A handwheel turns this shaft, and its worm drives a dividing table's wheel. Stations are measured along the shaft from the wheel's axis.

1. Wheel: 90 teeth, module 1, pressure angle 14.5°, 14 mm wide. Centre distance is 55 mm; one right-hand turn moves one tooth.
2. Bearing: a plain 16 mm bore from 27 to 116 mm, which also takes thrust on both its end faces.
3. The shaft enters that bore from the wheel's end. With its bearing it then passes through a 30 mm hole whose axis lies 3 mm off the shaft's.
4. Outside the bearing come a 3 mm washer and two M14 x 1.5 locknuts, each 7 mm thick.
5. The handwheel has a 12 mm bore from 133 to 161.5 mm (opened to 15 mm for the first 2 mm), a 4 x 4 x 12 mm key and an M6 end screw.
6. Loads: 667 N along the shaft and about 2 N m from the hand.
7. Threads cannot be ground in our shop.

The worm's flanks must be hard yet keep the form they are cut to, since nothing can correct them afterwards. The shaft is turned from tempered 42CrMo4, the worm is finish-cut, and nitriding hardens it with little distortion. Only the journal and handwheel seat are ground, between centres.

The 55 mm centre distance leaves a 20 mm pitch diameter. The worm is then 22 mm across and 28 mm long. It passes the 30 mm hole, because an offset of 3 mm needs only 28 mm.

A collar from 22 to 27 mm, also 22 mm across, takes the thrust one way; the washer and nuts take it the other. Between worm and collar the shaft drops to 17 mm so that the cutter runs out.

The worm overhangs its bearing. The most heavily bent section is the 14.2 mm grinding relief: thrust at 10 mm radius gives 6.7 N m and the 172 N side load about 5 N m, roughly 42 MPa of bending together.

The model, in FreeCAD:

```python
"""Worm shaft."""

import FreeCAD as App
import Part
from FreeCAD import Vector
from math import asin, cos, degrees, radians, tan

PITCH = {3: 0.5, 4: 0.7, 5: 0.8, 6: 1, 8: 1.25, 36: 1.5}  # ISO metric coarse; M36 is fine
CORE = {3: 2.5, 4: 3.3, 5: 4.2, 6: 5, 8: 6.8, 36: 34.5}
LOCATING = 0.02
HONED = 0.015
RELIEF_W, RELIEF_DEEP, RELIEF_R = 2, 0.9, 0.75  # at shoulders; rounded on hardened pieces
PLATTER_ANGLE = 41
MODULE, TEETH, PRESSURE_ANGLE = 1, 90, 14.5  # the low angle keeps two or three teeth in contact
BACKLASH = 0.005  # off the teeth of worm and wheel each
WORM_PITCH_D, WORM_L, WORM_NECK_D = 20, 28, 17
AXIS_Y = (MODULE * TEETH + WORM_PITCH_D) / 2
LEAD_ANGLE = degrees(asin(MODULE / WORM_PITCH_D))
WHEEL_PITCH_R = MODULE * TEETH / 2 / cos(radians(LEAD_ANGLE))
WORM_D, WORM_ROOT_D, WORM_LEAD = WORM_PITCH_D + 2 * MODULE, WORM_PITCH_D - 2.5 * MODULE, radians(360) * WHEEL_PITCH_R / TEETH
WORM_GAP = WORM_LEAD / 2 + BACKLASH - 2 * (AXIS_Y - WHEEL_PITCH_R - WORM_ROOT_D / 2) * tan(radians(PRESSURE_ANGLE))  # at the root
WORM_PHASE = WORM_LEAD * ((90 - PLATTER_ANGLE) * TEETH / 360 % 1 - 0.5)  # a gap of the thread lies here on the shaft's +x side
SLEEVE_X = 27
JOURNAL_D = 16
THRUST_COLLAR_X = 22
NUT_D = 14
NUT_PITCH = 1.5
JOURNAL_END, NUT_THREAD = 117.5, (120, 133.5)
SEAT_D, SHAFT_END, SHAFT_THREAD, CENTRE_HOLE_D, WORM_CENTRE_D = 12, 160, 11, 7, 4
KEY_W = 4
KEY_L = 12
KEY_X = 140.5
KEY_IN_SHAFT = 2.5


def chamfered(points):
    """Corners (r, z) of a half section; a corner (r, z, c) is broken by c."""
    corners = []
    for k, (r, z, *c) in enumerate(points):
        corner = Vector(r, 0, z)
        if not c:
            corners.append(corner)
            continue
        for other in points[k - 1], points[(k + 1) % len(points)]:
            step = (Vector(other[0], 0, other[1]) - corner).normalize() * c[0]
            corners.append(corner + step)
    return corners


def half_section(points):
    corners = chamfered(points)
    return Part.Face(Part.makePolygon(corners + corners[:1]))


def drill_depth(d, thread):
    return thread + 2 * PITCH[d]


def tapped(d, thread):
    """A blind thread with its core hole, open at z = 0."""
    hole = Part.makeCylinder(d / 2, thread + 1, Vector(0, 0, -thread))
    depth = drill_depth(d, thread)
    return hole.fuse(Part.makeCylinder(CORE[d] / 2, depth, Vector(0, 0, -depth)))


def shaft_section(stock=0):
    """stock: what is left on the ground faces."""
    journal, seat = (JOURNAL_D - HONED) / 2 + stock, (SEAT_D - LOCATING) / 2 + stock
    neck, root = JOURNAL_D / 2 - RELIEF_DEEP, NUT_D / 2 - 0.65 * NUT_PITCH
    return [(0, -WORM_L / 2), (WORM_D / 2, -WORM_L / 2, 1), (WORM_D / 2, WORM_L / 2), (WORM_NECK_D / 2, WORM_L / 2), (WORM_NECK_D / 2, THRUST_COLLAR_X),
            (WORM_D / 2, THRUST_COLLAR_X), (WORM_D / 2, SLEEVE_X), (neck, SLEEVE_X), (neck, SLEEVE_X + RELIEF_W), (journal, SLEEVE_X + RELIEF_W),
            (journal, JOURNAL_END, 0.5 + stock), (root, JOURNAL_END), (root, NUT_THREAD[0]), (NUT_D / 2, NUT_THREAD[0]), (NUT_D / 2, NUT_THREAD[1] - 1),
            (seat, NUT_THREAD[1]), (seat, SHAFT_END, 0.5 + stock), (0, SHAFT_END)]


first = WORM_PHASE - 5 * WORM_LEAD

# one turn of the worm's gap, right hand
flare = 3 * MODULE * tan(radians(PRESSURE_ANGLE))
r0, r1 = WORM_ROOT_D / 2, WORM_ROOT_D / 2 + 3 * MODULE
gap = half_section([(r0, -WORM_GAP / 2), (r1, -WORM_GAP / 2 - flare), (r1, WORM_GAP / 2 + flare), (r0, WORM_GAP / 2)])
helix = Part.Wire(Part.makeHelix(WORM_LEAD, WORM_LEAD, WORM_PITCH_D / 2))
groove = helix.makePipeShell([gap.OuterWire], True, True)

shaft = half_section(shaft_section()).revolve(Vector(0, 0, 0), Vector(0, 0, 1), 360)

# the corners of the neck and of the relief are rounded
round_at = [WORM_NECK_D / 2, JOURNAL_D / 2 - RELIEF_DEEP]
corners = [e for e in shaft.Edges
           if isinstance(e.Curve, Part.Circle) and any(abs(e.Curve.Radius - r) < 0.01 for r in round_at)]
shaft = shaft.makeFillet(RELIEF_R, corners)

for turn in range(11):
    shaft = shaft.cut(groove.translated(Vector(0, 0, first + turn * WORM_LEAD)))

# keyway
x, y = SEAT_D / 2 - KEY_IN_SHAFT, KEY_W / 2
z0, z1 = KEY_X - KEY_L / 2 + y, KEY_X + KEY_L / 2 - y
slot = Part.Wire([
    Part.LineSegment(Vector(x, y, z0), Vector(x, y, z1)).toShape(),
    Part.Arc(Vector(x, y, z1), Vector(x, 0, z1 + y), Vector(x, -y, z1)).toShape(),
    Part.LineSegment(Vector(x, -y, z1), Vector(x, -y, z0)).toShape(),
    Part.Arc(Vector(x, -y, z0), Vector(x, 0, z0 - y), Vector(x, y, z0)).toShape(),
])
shaft = shaft.cut(Part.Face(slot).extrude(Vector(KEY_W, 0, 0)))

# tapped centre hole with a 60 degree countersink
end = Vector(0, 0, SHAFT_END)
shaft = shaft.cut(tapped(6, SHAFT_THREAD).translated(end))
shaft = shaft.cut(Part.makeCone(CENTRE_HOLE_D / 2, 0, CENTRE_HOLE_D / 2 / tan(radians(30)), end, Vector(0, 0, -1)))

# the journal is ground between centres, true to the worm
shaft = shaft.cut(Part.makeCone(WORM_CENTRE_D / 2, 0, WORM_CENTRE_D / 2 / tan(radians(30)), Vector(0, 0, -WORM_L / 2)))

result = shaft
Part.show(result)
```
